- The front cover of a prosthetic arm's shoulder joint, gloss white, with no screws visible from the front.
- Datum: the upper arm's axis, level with the shoulder flange. x runs toward the elbow, y away from the body, z forward.
- It mounts on a metal plate whose front face is at z = 11, with 3.4 mm holes at (−11, 19) and (13, 18).
- The cover turns with that plate by 90° about a hinge along z at (−39, −7). The hinge's bolt reaches z = 24.
- The flange, 38 mm across, enters from the body side at x = 0, z = −9. Its face is at y = −26.5, and the wearer's socket begins 16 mm behind that. A metal tongue joins the flange to the hinge, from z = −5.5 to 5.5, with its body side at y = −18.
- The upper arm's round nose turns inside by ±60°: radius 16.5 mm at x = 35, 26.5 mm at x = 65.
- The rear cover's edge is at z = −9.
- 50 a year.

What limits the outside is the swing. As the arm lifts, the cap's upper tip swings toward the wearer, and the socket is 35.5 mm from the hinge. The tip reaches 33.6 mm, so it clears by about 2 mm.

The cap is sintered PA12, filled and painted, with a 2 mm wall. A mould for this shape wouldn't pay at 50 a year.

Two posts, 9 mm across, stand on the metal plate. Each has a 4 mm hole, 6 mm deep, for a threaded insert, and the screws come from behind.

The inside is hollowed round the arm's nose with 0.7 mm of clearance, so the nose can turn. The edge at z = −9 lies behind the nose's widest line. Below that line the opening is therefore cut straight, and the cap drops on from the front.

Toward the body, an opening with 1 mm round the flange runs on toward the hinge, because the flange and then its tongue move that way through the wall as the arm lifts. It narrows on the way, from z = 11 at the flange to z = 6.5 at its end, x = −56, because late in the lift only the tongue still passes.

The tongue alone would let the opening end at x = −51, but the flange doesn't. At the full 90° the flange's edge is 20.1 mm from the hinge near z = −7, and the wall's outside just beyond so short an opening would be at 19.9 mm. Sintering and paint can use up those 0.2 mm, and then the cap would rub on the flange. So the opening runs on by 5 mm, to x = −56, and keeps that length down to the edge at z = −9. That leaves 1 mm.

Just behind that edge the rear cover's wall comes within about 0.3 mm of the flange in the same way. Its designer is asked to start that cover's opening at x = −56 too, so that the two openings meet.

The model, in CadQuery:

```python
"""Shoulder cap. The origin lies on the elbow's axis, so x is 231 less here than in the brief."""

import math
import cadquery as cq

SHOULDER_AT, ABDUCT_AT = (-231, -26.5, -9), (-270, -7)  # along the upper arm
WALL = 2
CAP_ON_SIDE = cq.Plane(origin=(0, 0, 0), xDir=(1, 0, 0), normal=(0, 1, 0))  # the cap's rows: x, front, back, inner side, outer side
CAP = [(-301, -11, -6, -20, -15, (2.1, 2.2), -17), (-299.5, -14.5, -0.5, -23, -6, (2.1, 2.3), -16), (-296, -18, 6, -25, 5, (2.1, 2.4), -14), (-289, -22, 15, -26.5, 18, (2.1, 2.6), -12),
       (-275, -26, 27, -28, 34, (2.1, 2.8), -10), (-250, -29, 39, -28, 45, (2.1, 3), -7), (-220, -26, 45, -27, 47, (2.1, 3), -4), (-190, -19.5, 45, -23, 42, (2.1, 2.8), -1),
       (-175, -14, 43, -21, 38, (2.1, 2.7), 0), (-168, -12, 42, -20, 35.5, (2.1, 2.6), 0), (-165, -10, 40, -18, 33, (2.1, 2.6), 0), (-163.5, -7, 37, -15, 29.5, (2.1, 2.6), 0)]
NOSE = [(-196, 16.5), (-188, 20.5), (-178, 23.8), (-166, 26.5), (-150, 29), (-140, 30)]  # x, radius: it turns in the cap
CAP_PARTING_Z = -9


def outline_at(x, y0, y1, z0, z1, n, mid):
    """The outline across X at x: y0 to y1 wide at height mid, z0 to z1 high. n: 2 an ellipse, 6 nearly square."""
    y, half, edges = (y0 + y1) / 2, (y1 - y0) / 2, []
    for high, power in zip((z1 - mid, z0 - mid), n):
        turns = [k * math.pi / 400 for k in range(401)]
        rise = [abs(math.sin(t)) ** (2 / power) if 0 < k < 400 else 0 for k, t in enumerate(turns)]
        fine = [complex(y + half * math.copysign(abs(math.cos(t)) ** (2 / power), math.cos(t)), mid + high * r) for t, r in zip(turns, rise)]
        run = [0]
        for a, b in zip(fine, fine[1:]):
            run.append(run[-1] + abs(b - a))
        points = [fine[0]]
        for k in range(1, 12):
            s = run[-1] * k / 12
            i = sum(r <= s for r in run) - 1
            points.append(fine[i] + (fine[i + 1] - fine[i]) * ((s - run[i]) / (run[i + 1] - run[i])))
        points.append(fine[-1])
        ways = [cq.Vector(0, 0, way * high).normalized() * (run[-1] / 12) for way in (1, -1)]
        edges.append(cq.Edge.makeSpline([cq.Vector(x, p.real, p.imag) for p in points], tangents=ways, parameters=list(range(13)), scale=False))
    return cq.Wire.assembleEdges(edges)


def evened(rows, count):
    """Rows at even steps, on curves that pass through the given ones and never overshoot them."""
    flat = [(*r[:5], *r[5], r[6]) for r in rows]
    steps = [math.hypot(b[0] - a[0], max(abs(v - u) for u, v in zip(a[1:5], b[1:5]))) for a, b in zip(flat, flat[1:])]
    rates = [[(v - u) / h for u, v in zip(a, b)] for a, b, h in zip(flat, flat[1:], steps)]
    slopes = [rates[0], *([2 * p * q / (p + q) if p * q > 0 else 0 for p, q in zip(a, b)] for a, b in zip(rates, rates[1:])), rates[-1]]
    out = []
    for i in range(count):
        s, k = i * sum(steps) / (count - 1), 0
        while k < len(steps) - 1 and s > steps[k]:
            s, k = s - steps[k], k + 1
        t, h = s / steps[k], steps[k]
        r = [(1 + 2 * t) * (1 - t) ** 2 * a + t * (1 - t) ** 2 * h * p + t * t * (3 - 2 * t) * b + t * t * (t - 1) * h * q for a, b, p, q in zip(flat[k], flat[k + 1], slopes[k], slopes[k + 1])]
        out.append((*r[:5], (r[5], r[6]), r[7]))
    return out


def body(rows, wall=0.0, count=14):
    """A smooth solid along X through rows. wall: what lies so far inside the skin (outside, if negative), run on past both ends."""
    rows = evened(rows, count)
    if wall:
        near = [(rows[max(k - 1, 0)], rows[min(k + 1, len(rows) - 1)]) for k in range(len(rows))]
        rows = [(r[0], *(r[i] + wall * math.hypot(1, (b[i] - a[i]) / (b[0] - a[0])) * (1 if i % 2 else -1) for i in range(1, 5)), *r[5:]) for r, (a, b) in zip(rows, near)]
        rows = [(rows[0][0] - 0.2, *rows[0][1:]), *rows[1:-1], (rows[-1][0] + 0.2, *rows[-1][1:])]
    place = cq.Location(CAP_ON_SIDE)
    return cq.Workplane(obj=cq.Solid.makeLoft([outline_at(*r).moved(place) for r in rows]))


def spun(points, grow):
    """A body about the X axis under a smooth curve through (place along the axis, radius), grown outward."""
    curve = cq.Edge.makeSpline([cq.Vector(a, r, 0) for a, r in points])
    grown = []
    for k in range(13):
        p, t = curve.positionAt(k / 12), curve.tangentAt(k / 12)
        grown.append((p.x - t.y * grow, p.y + t.x * grow))
    return (
        cq.Workplane("XY")
        .spline(grown)
        .lineTo(grown[-1][0], 0)
        .lineTo(grown[0][0], 0)
        .close()
        .revolve(360, (0, 0, 0), (1, 0, 0))
    )


def largest(part):
    return cq.Workplane(obj=max(part.solids().vals(), key=lambda solid: solid.BoundingBox().DiagonalLength))


FLANGE_D = 38
LINING_T = 1.5
TONGUE_T = 11
HEAD_T = 4
HEAD_Z = TONGUE_T / 2 + LINING_T
CAP_SCREWS = [(-242, 19), (-218, 18)]


def cap_shell():
    """Hollow, with a socket for the upper arm and a keyhole toward the wearer."""
    x, y, z = SHOULDER_AT
    keyhole = (
        cq.Workplane("XZ", origin=(0, y + 16, 0))
        .moveTo(x, z)
        .circle(FLANGE_D / 2 + 1)
        .extrude(30)
        # Its end clears the flange's edge at full lift
        .polyline([(x, z - FLANGE_D / 2 - 1), (x, z + FLANGE_D / 2 + 1), (ABDUCT_AT[0] - 17, 6.5), (ABDUCT_AT[0] - 17, CAP_PARTING_Z - 1), (ABDUCT_AT[0], -21)])
        .close()
        .extrude(30)
    )
    return largest(
        body(CAP, count=34)
        .cut(body([(CAP[2][0] + 1.5, *CAP[2][1:]), *CAP[3:-2]], WALL))
        .cut(spun(NOSE, 0.7))
        .cut(keyhole)
    )


top = HEAD_Z + HEAD_T
above = cq.Workplane("XY", origin=(SHOULDER_AT[0], 0, CAP_PARTING_Z)).box(300, 200, 100, centered=(True, True, False))
# it drops over the upper arm's widest line
passage = (
    cq.Workplane("XY")
    .polyline([(x, -r - 0.4) for x, r in NOSE] + [(x, r + 0.4) for x, r in NOSE[::-1]])
    .close()
    .extrude(-20)
)
bosses = (
    cq.Workplane("XY", origin=(0, 0, top))
    .pushPoints(CAP_SCREWS)
    .circle(9 / 2)
    .extrude(30)
    .intersect(body(CAP[3:-2], WALL / 2))
)
holes = cq.Workplane("XY", origin=(0, 0, top)).pushPoints(CAP_SCREWS).circle(4 / 2).extrude(6)

cap = cap_shell().intersect(above).cut(passage).union(bosses).cut(holes)

result = largest(cap)
```
